Closes the top of a robot's vertical axis and carries the air units behind it.

- Datum: middle of the axis housing, at its rail seat; x to the right.
- Housing: 106 mm wide, from 7 behind to 48 ahead. M3 screw ports at x ±47, 6 and 20 ahead; its front cover's at x ±30, 44.5 ahead.
- Hung below: two air units, each with M3 threads 26 apart front to rear, at x 56.5, centred 30 and 74 behind; a junction box with threads 40 apart, centred at x 13, 128 behind.
- A motor below reaches 118 behind.
- Sheet sides hang at x -20 and x 70, held 30 and 74 behind.
- A cable chain's end, 22 high and level with the roof's top, fills x 58 to 98, 95 to 133 behind. Its bracket lies on top, held at x 47, 102 and 126 behind.
- About 1 kg hangs on it, shaken at 10 m/s².

One flat plate can do all of this, since its neighbours meet it at its two faces and its edges. The front part covers the housing, 106 wide; a tail 90 wide runs back to 139 mm, past motor and junction box. The tail's rear right corner is cut away from x 57 for the chain's end.

Load does not set the thickness: 10 N at 130 mm gives under 2 MPa. The edge threads do. The sheet sides are held by M3 screws into the plate's edges, and 8 mm leaves 2.5 mm of metal on each side of them.

Twelve M3 screws go down from above, into housing, cover and units. All are countersunk. The chain's bracket has two M3 threads of its own. The plate is laser-cut from 6061; countersinks and threads follow in a jig.

The part in FreeCAD (millimetres):

```python
"""Z roof. x runs to the right, y up from the plate's underside, z ahead from the rail seat."""

import FreeCAD as App
import Part
from FreeCAD import Vector

X, Y, Z = Vector(1, 0, 0), Vector(0, 1, 0), Vector(0, 0, 1)
BOTH = (-1, 1)
LEFT, RIGHT = BOTH
PITCH = {3: 0.5, 4: 0.7, 5: 0.8, 6: 1, 8: 1.25}
CLEAR = {3: 3.4, 4: 4.5, 5: 5.5, 6: 6.6, 8: 9}
CSK = 2.24  # ISO 10642 head, in diameters
FLOOR_T = 7
BEAM_SEAT_Y = 483
CARRIAGE_TOP = 75
HEAD_X = 5
Z_W = 106
Z_WALL_H = 48
Z_SEAT_Y = BEAM_SEAT_Y - CARRIAGE_TOP - FLOOR_T
Z_PORTS, Z_COVER_PORT = [(47, 6), (47, 20)], (30, 44.5)
ROOF_T = 8
ROOF_BACK = 139
HOOD_X = {LEFT: -20, RIGHT: 70}
HOOD_SCREW_Z = (-30, -74)
AIR_X, VALVE_Z, EJECTOR_Z, AIR_PITCH = 56.5, -30, -74, 26
JUNCTION_AT = Vector(13, 0, -128)
JUNCTION_PITCH = 40
LINK_H = 22
LINK_W = 38
CHAIN_END_X = 92
CHAIN_Y = 515
CHAIN_END_L = 29


def span(width, middle=0):
    return middle - width / 2, middle + width / 2


def block(xs, ys, zs):
    """A box between three pairs of limits."""
    return Part.makeBox(*(b - a for a, b in (xs, ys, zs)), Vector(xs[0], ys[0], zs[0]))


def drill(d, spots, way, depth):
    return [Part.makeCylinder(d / 2, depth, spot, way) for spot in spots]


def tap(m, spots, way, depth):
    """Blind tapped holes, with the core drilled three pitches further."""
    return drill(m, spots, way, depth) + drill(m - PITCH[m], spots, way, depth + 3 * PITCH[m])


def cone(mouth, d, spots, way):
    """A 90 degree cone from mouth down to d: a countersink or a lead-in."""
    return [Part.makeCone(mouth / 2, d / 2 - 0.1, (mouth - d) / 2 + 0.1, spot, way) for spot in spots]


def countersink(m, spots, way, depth):
    return drill(CLEAR[m], spots, way, depth) + cone(CSK * m, CLEAR[m], spots, way)


def shifted(spots, by):
    return [spot + by for spot in spots]


def pair(apart, way, middle):
    return [middle + way * (s * apart / 2) for s in BOTH]


Z_END_SPOTS = [Vector(s * x, 0, z) for s in BOTH for x, z in (*Z_PORTS, Z_COVER_PORT)]
ROOF_UNIT_SPOTS = [spot for z in (VALVE_Z, EJECTOR_Z) for spot in pair(AIR_PITCH, Z, Vector(AIR_X, ROOF_T, z))] + pair(JUNCTION_PITCH, X, JUNCTION_AT + Y * ROOF_T)
BRACKET_SPOTS = pair(24, Y, X * -40)
ROOF_PIN = Vector(CHAIN_END_X - HEAD_X, ROOF_T - LINK_H / 2, Z_SEAT_Y - CHAIN_Y)
CHAIN_WAY = (ROOF_PIN.x - CHAIN_END_L - 1, ROOF_PIN.x), (ROOF_T - LINK_H - 1, ROOF_T), (-ROOF_BACK, ROOF_PIN.z + LINK_W / 2 + 1)  # cut away for the chain's end


def hood_spots(side):
    return [Vector(HOOD_X[side], ROOF_T / 2, z) for z in HOOD_SCREW_Z]


roof = block(span(Z_W), (0, ROOF_T), (-FLOOR_T, Z_WALL_H + 1))
roof = roof.fuse(block((HOOD_X[LEFT], HOOD_X[RIGHT]), (0, ROOF_T), (-ROOF_BACK, -FLOOR_T))).removeSplitter()
roof = roof.cut(block(*CHAIN_WAY))

holes = countersink(3, shifted(Z_END_SPOTS, Y * ROOF_T) + ROOF_UNIT_SPOTS, Y * -1, ROOF_T)
holes += drill(3, [Vector(ROOF_PIN.x + p.x, ROOF_T, ROOF_PIN.z - p.y) for p in BRACKET_SPOTS], Y * -1, ROOF_T)
for s in BOTH:
    holes += tap(3, hood_spots(s), X * -s, 6)

result = roof.cut(holes).removeSplitter()
Part.show(result)
```
